Body of a 1U rack temperature display, between two mounting ears.

Datum: foot of the front face, mid-width; x right, y back, z up. A closing plate fills z 0 to 1.

- Ear faces 439.4 mm apart; M3 screws at y 10.1, 35.1, 60.1, 85.1 and z 9.2, 34.2.
- Rear face at y 95.2, top at z 43.4.
- M3 plate screws: x 0, ±200; y 9, 86.2. Keep the bottom clear beyond x ±216 for its flanges.
- Front, z 22.2: display 71 x 29 with a 3 mm key centred 14.2 below; switches 19.2 x 12.9 finished, x ±61.
- Rear, z 22.2: M8 jack with 7 mm flats, x -90; bushing 9.5 x 8.7 double-D, x 30; M3 earth screw, x 120; cord tie near the jack.
- Clips grip 1.0 to 1.3 mm finished wall.
- 100 N sideways per end, over 42 mm of depth; the plate takes half.
- 3,000 yearly.

The clips' grip settles the wall: 1 mm DC01 steel, 1.13 mm when powder coated. Top, front, rear, ends and two lips are one blank, turret punched and folded, so no seam crosses the face.

The ends fold down from the top and stand 0.5 mm clear of the front and rear walls. Their upper screws lie 8.7 mm from the middle of the top sheet. Open 2.2 mm corner reliefs leave 39.8 of the 42 mm of fold, where half of 100 N gives 50 x 8.7/6.6 = 66 MPa, under DC01's lowest yield of 140 MPa.

The lips turn in 14 mm and stop at x ±215.5, so the plate's flanges pass. Their six M3 threads, and the earth thread, are extruded collars 2.1 mm long, because flat sheet would give two turns.

Switch and bushing holes are punched 0.1 to 0.2 mm large for the coat. A 14 mm bridge pressed out beside the jack takes the cord's tie.

The model, in FreeCAD:

```python
"""Case."""

import math

import FreeCAD as App
import Part
from FreeCAD import Vector

WIDTH, DEPTH, HEIGHT = 439.4, 95.2, 43.4
SHEET, BEND_R, CORNER_R = 1.0, 1.0, 1.5
SEAM = 0.5  # between the ends and the front and rear walls
WALL_W = WIDTH - 2 * (SHEET + SEAM)
WALL_H = HEIGHT - SHEET  # the walls stand on the bottom plate
FACE_Z = SHEET + WALL_H / 2  # middle of the front and rear walls
RELIEF = 2.2  # open corner where two bends meet
LIP, LIP_W = 14.0, 431.0  # turned in under the front and rear walls, and short enough for the plate's flanges to pass
THREAD, COLLAR_H = 3.0, 1.1  # M3 in extruded collars, four turns long
END_PITCH, END_HOLE = 25.0, 4.0  # clearance holes, which take the ears at the front or at the rear
END_YS = [DEPTH / 2 + i * END_PITCH for i in (-1.5, -0.5, 0.5, 1.5)]
END_ZS = [HEIGHT / 2 + i * END_PITCH for i in (-0.5, 0.5)]
METER_CUT = (71.0, 29.0)
ROCKER_CUT = (19.3, 13.1)  # the 19.2 -0.1 x 12.9 +0.15 snap-in opening, with room for the coat
ROCKER_X = 61.0
JACK_X, JACK_HOLE = -90.0, (8.4, 7.4)  # double D: diameter, across flats
BUSHING_X, BUSHING_HOLE = 30.0, (9.6, 8.8)  # double D, 9.5 x 8.7 after coating
BRIDGE_X, BRIDGE = -60.0, (14.0, 4.0, 2.5)  # takes a tie round the adapter's cord
EARTH_X = 120.0  # bonding screw for the rack's earth lead, on a land of bare metal
FIT = 0.3  # a side
PLATE_PITCH = 200.0
PLATE_INSET = 9.0
PLATE_SCREWS = [(i * PLATE_PITCH, y) for i in (-1, 0, 1) for y in (PLATE_INSET, DEPTH - PLATE_INSET)]
BOX_H = METER_CUT[1] - 2 * FIT
JACK, BUSHING, EARTH = (Vector(x, DEPTH, FACE_Z) for x in (JACK_X, BUSHING_X, EARTH_X))


def centred_box(centre, length, width, height):
    """Box around its centre."""
    return Part.makeBox(length, width, height, centre - Vector(length / 2, width / 2, height / 2))


def bent_box(centre, length, width, height, radius):
    """Box around its centre, with the edges along X rounded."""
    box = centred_box(centre, length, width, height)
    return box.makeFillet(radius, [edge for edge in box.Edges if edge.BoundBox.XLength > length / 2])


def add_collars(body, places, inward):
    """Tapped collars, drawn from the outer face inward."""
    collars = [Part.makeCylinder((THREAD + SHEET) / 2, SHEET + COLLAR_H, place, inward) for place in places]
    threads = [Part.makeCylinder(THREAD / 2, SHEET + COLLAR_H, place, inward) for place in places]
    return body.fuse(collars).cut(threads)


outer_r = BEND_R + SHEET

# Top, front, rear and lips
middle = Vector(0, DEPTH / 2, FACE_Z)
inside = bent_box(middle, WALL_W + 2, DEPTH - 2 * SHEET, WALL_H - 2 * SHEET, BEND_R)
case = bent_box(middle, WALL_W, DEPTH, WALL_H, outer_r).cut(inside)
case = case.cut(centred_box(Vector(0, DEPTH / 2, SHEET), WIDTH, DEPTH - 2 * LIP, WALL_H))
for x in (-WIDTH / 2, WIDTH / 2):
    case = case.cut(
        centred_box(Vector(x, DEPTH / 2, SHEET), WIDTH - LIP_W, DEPTH - 2 * RELIEF, 2 * RELIEF)
    )
    case = case.cut(centred_box(Vector(x, DEPTH / 2, HEIGHT), 2 * RELIEF, DEPTH, 2 * RELIEF))

# The free corners of the lips
corners = [
    edge
    for edge in case.Edges
    if edge.BoundBox.ZLength > SHEET / 2
    and abs(abs(edge.CenterOfMass.y - DEPTH / 2) - (DEPTH / 2 - LIP)) < 0.01
]
case = case.makeFillet(CORNER_R, corners)

# Ends, folded down from the top, with the corner reliefs and the free corners
bend_x, bend_z = WIDTH / 2 - outer_r, HEIGHT - outer_r
diagonal = Vector(math.sqrt(0.5), 0, math.sqrt(0.5))
bend = Vector(bend_x, 0, bend_z)
outer_arc = Part.Arc(
    Vector(WIDTH / 2, 0, bend_z), bend + diagonal * outer_r, Vector(bend_x, 0, HEIGHT)
).toShape()
inner_arc = Part.Arc(
    Vector(bend_x, 0, HEIGHT - SHEET), bend + diagonal * BEND_R, Vector(WIDTH / 2 - SHEET, 0, bend_z)
).toShape()
top_edges = Part.makePolygon(
    [
        Vector(bend_x, 0, HEIGHT),
        Vector(WIDTH / 2 - RELIEF, 0, HEIGHT),
        Vector(WIDTH / 2 - RELIEF, 0, HEIGHT - SHEET),
        Vector(bend_x, 0, HEIGHT - SHEET),
    ]
).Edges
side_edges = Part.makePolygon(
    [
        Vector(WIDTH / 2 - SHEET, 0, bend_z),
        Vector(WIDTH / 2 - SHEET, 0, SHEET),
        Vector(WIDTH / 2, 0, SHEET),
        Vector(WIDTH / 2, 0, bend_z),
    ]
).Edges
profile = Part.Wire([outer_arc] + top_edges + [inner_arc] + side_edges)
end = Part.Face(profile).extrude(Vector(0, DEPTH, 0))
for y in (0, DEPTH):
    end = end.cut(centred_box(Vector(WIDTH / 2, y, HEIGHT), 2 * RELIEF, 2 * RELIEF, 2 * RELIEF))
corners = [
    edge
    for edge in end.Edges
    if edge.BoundBox.XLength > SHEET / 2 and edge.BoundBox.ZMax < SHEET + 0.01
]
end = end.makeFillet(CORNER_R, corners)
case = case.fuse([end, end.mirror(Vector(0, 0, 0), Vector(1, 0, 0))]).removeSplitter()

# Openings for the meter, with a notch for its key from the end holes' punch, and for the rockers
case = case.cut(centred_box(Vector(0, SHEET / 2, FACE_Z), METER_CUT[0], SHEET, METER_CUT[1]))
case = case.cut(
    Part.makeCylinder(END_HOLE / 2, SHEET, Vector(0, 0, FACE_Z - BOX_H / 2), Vector(0, 1, 0))
)
for x in (-ROCKER_X, ROCKER_X):
    case = case.cut(centred_box(Vector(x, SHEET / 2, FACE_Z), ROCKER_CUT[0], SHEET, ROCKER_CUT[1]))

# Holes for the ear screws
case = case.cut(
    [
        Part.makeCylinder(END_HOLE / 2, 2 * WIDTH, Vector(-WIDTH, y, z), Vector(1, 0, 0))
        for y in END_YS
        for z in END_ZS
    ]
)

# Holes for the jack and the bushing
for place, (d, flats) in ((JACK, JACK_HOLE), (BUSHING, BUSHING_HOLE)):
    hole = Part.makeCylinder(d / 2, SHEET, place, Vector(0, -1, 0))
    case = case.cut(hole.common(centred_box(place, 2 * d, 4 * SHEET, flats)))

# Tie bridge
length, width, rise = BRIDGE
outline = [(-length / 2, 0), (length / 2, 0), (length / 2 - rise, rise), (rise - length / 2, rise)]
points = [Vector(BRIDGE_X + x, DEPTH + y, FACE_Z - width / 2) for x, y in outline]
bridge = Part.Face(Part.makePolygon(points + points[:1])).extrude(Vector(0, 0, width))
case = case.fuse(bridge).cut(bridge.translated(Vector(0, -SHEET, 0)))

case = add_collars(case, [EARTH], Vector(0, -1, 0))
case = add_collars(case, [Vector(x, y, SHEET) for x, y in PLATE_SCREWS], Vector(0, 0, 1))

result = case.removeSplitter()
Part.show(result)
```
